Enclose the encoder at the back of a servo motor and let its lead in. Distances run rearward from the rear housing's face, heights from the motor's axis.
- Housing: 80 square with 13.7 corner reliefs that must stay clear for bolts. Four M3 threads on Ø80, first at 31° anticlockwise from the right, seen from behind, each with a recess Ø5.2 x 1.5.
- Gasket: 1.0 thick, to be pressed to 0.8.
- Encoder: board Ø63 from 13.5 to 15.1, with a connector up to 19.3. Lead cores loop beside it.
- Lead: enters from the front at height 44, through a rubber grommet 11 wide and 8 long, from height 40 to 48.8. The grommet's tongue, 7 wide, reaches 2.2 lower.
- Limits: 37 rearward, height 60.
- IP65, parcel knocks, about 85 °C.
- 30,000 a year, screws M3 x 10.

A closed box with a hood for the lead is natural moulding work. PA6-GF30 V0 takes the heat and knocks, and everything draws in one direction with 1° of draft.

Walls are 2.2 thick. The inside ends 19.8 behind the housing, 0.5 beyond the connector, and the cover's back is at 22.0.

Screw force must not crush the gasket. Four Ø5 pegs, 2.3 long, bottom in the 1.5 recesses and hold the rim at 0.8. They locate the cover too. The screw heads sit in Ø6.2 wells on a 3.2 floor, and the M3 x 10 screws still engage 4.5 mm of thread.

The hood is 14.6 wide and reaches a height of 50.6, with 1.8 walls round the grommet. Behind the grommet its room narrows by 0.6 on each side, a ledge that stops the rubber from sliding in. A 7 mm channel leads the cores down to the board.

The model, in build123d:

```python
"""Encoder cover. z = 0 is its rim, 0.8 behind the rear housing's face; z runs to the rear, and y up.

LENGTH and the names that end in _AT count from the motor's mounting face, 123 in front of the rear housing's face.
"""

import math
from build123d import *

FLANGE = 80
MOUNT_PCD = 90
DRAFT = 1
LENGTH = 145
RELIEF_R = 5.5  # room for the heads of the mounting bolts
BODY_EDGE_R = 1.5
REAR_END_AT = 123
LID_WALL = 2.2
LID_EDGE_R = 1
LID_FILLET = LID_WALL / 2
LID_PCD = 80
LID_ANGLE = 31
LID_FLOOR = 3.2
LID_WELL_D = 6.2
LID_BOSS_D = 9.4
LID_PEG_D = 5
LID_PEG_DEPTH = 1.5
GASKET_T = 1
SQUEEZE = 0.2
LID_AT = REAR_END_AT + GASKET_T - SQUEEZE
HOOD_W = 14.6
HOOD_TOP = 50.6
HOOD_R = 2.5
HOOD_WALL = 1.8
CHANNEL_W = 7
GROMMET_L = 8
GROMMET_STOP = 0.6
SIGNAL_Y = 44
TOP = FLANGE / 2
SIDE = MOUNT_PCD / 2 / math.sqrt(2) - RELIEF_R


def polar(pcd, degrees):
    return pcd / 2 * math.cos(math.radians(degrees)), pcd / 2 * math.sin(math.radians(degrees))


def pattern(pcd, count, first):
    return [polar(pcd, first + k * 360 / count) for k in range(count)]


LID_SCREWS = pattern(LID_PCD, 4, LID_ANGLE)


def discs(places, d, z):
    with BuildSketch(Plane.XY.offset(z)) as spots:
        with Locations(*places):
            Circle(d / 2)
    return spots.sketch


def edges_at(part, z):
    return part.edges().filter_by(Plane.XY).filter_by_position(Axis.Z, z - 0.01, z + 0.01)


def body_outline(z=0, inset=0):
    """The body's section: a square with a relief at each corner."""
    with BuildSketch(Plane.XY.offset(z)) as outline:
        Rectangle(FLANGE - 2 * inset, FLANGE - 2 * inset)
        with GridLocations(FLANGE, FLANGE, 2, 2):
            RectangleRounded(2 * (TOP - SIDE + inset), 2 * (TOP - SIDE + inset), RELIEF_R + inset, mode=Mode.SUBTRACT)
        fillet([v for v in outline.vertices() if max(abs(v.X), abs(v.Y)) > TOP - inset - 0.01], BODY_EDGE_R)
    return outline.sketch


LID_L = LENGTH - LID_AT
LID_PEG_L = LID_AT - REAR_END_AT + LID_PEG_DEPTH


def grommet_outline():
    """Its shoulders lie on the cover's wall, and its tongue shuts the slot between them."""
    with BuildSketch() as outline:
        with Locations((0, TOP)):
            Rectangle(HOOD_W - 2 * HOOD_WALL, HOOD_TOP - HOOD_WALL - TOP, align=(Align.CENTER, Align.MIN))
            Rectangle(CHANNEL_W, LID_WALL, align=(Align.CENTER, Align.MAX))
        fillet(outline.vertices().group_by(Axis.Y)[-1], 1.5)
    return outline.sketch


def lead_way(width, low, high, depth):
    """A hollow for the lead's cores behind the grommet, from y = low to high."""
    with BuildPart() as way:
        with BuildSketch():
            with Locations((0, (low + high) / 2)):
                Rectangle(width, high - low)
        extrude(amount=depth, taper=DRAFT)
        fillet(way.edges() - edges_at(way, 0), LID_FILLET)
    return way.part


def lid_room():
    depth, ledge = LID_L - LID_WALL, HOOD_WALL + GROMMET_STOP
    with BuildPart() as room:
        extrude(body_outline(0, LID_WALL), amount=depth, taper=DRAFT)
        extrude(discs(LID_SCREWS, LID_BOSS_D, 0), amount=depth, taper=-DRAFT, mode=Mode.SUBTRACT)
        # The screws' bosses blend into the walls, and the walls into the end
        fillet(room.edges(Select.NEW).filter_by(lambda e: e.bounding_box().size.Z > depth / 2), BODY_EDGE_R)
        fillet(edges_at(room, depth), LID_FILLET)
        add(lead_way(HOOD_W - 2 * ledge, TOP + GROMMET_STOP, HOOD_TOP - ledge, depth))
        add(lead_way(CHANNEL_W, TOP - CHANNEL_W, SIGNAL_Y, depth))
        extrude(grommet_outline(), amount=GROMMET_L, taper=DRAFT)
    return room.part


with BuildPart() as cover:
    extrude(body_outline(), amount=LID_L, taper=DRAFT)
    with BuildSketch():
        with Locations((0, TOP)):
            RectangleRounded(HOOD_W, 2 * (HOOD_TOP - TOP), HOOD_R)
    extrude(amount=LID_L, taper=DRAFT)
    fillet(cover.faces().sort_by(Axis.Z)[-1].edges(), LID_EDGE_R)
    add(lid_room(), mode=Mode.SUBTRACT)
    # Pegs locate it and set the gasket's squeeze
    extrude(discs(LID_SCREWS, LID_PEG_D, 0), amount=-LID_PEG_L, taper=DRAFT)
    extrude(discs(LID_SCREWS, LID_WELL_D, LID_FLOOR), amount=LID_L, taper=-DRAFT, mode=Mode.SUBTRACT)
    extrude(discs(LID_SCREWS, 3.1, -LID_PEG_L), amount=LID_PEG_L + LID_FLOOR, taper=-DRAFT, mode=Mode.SUBTRACT)

result = cover.part
```
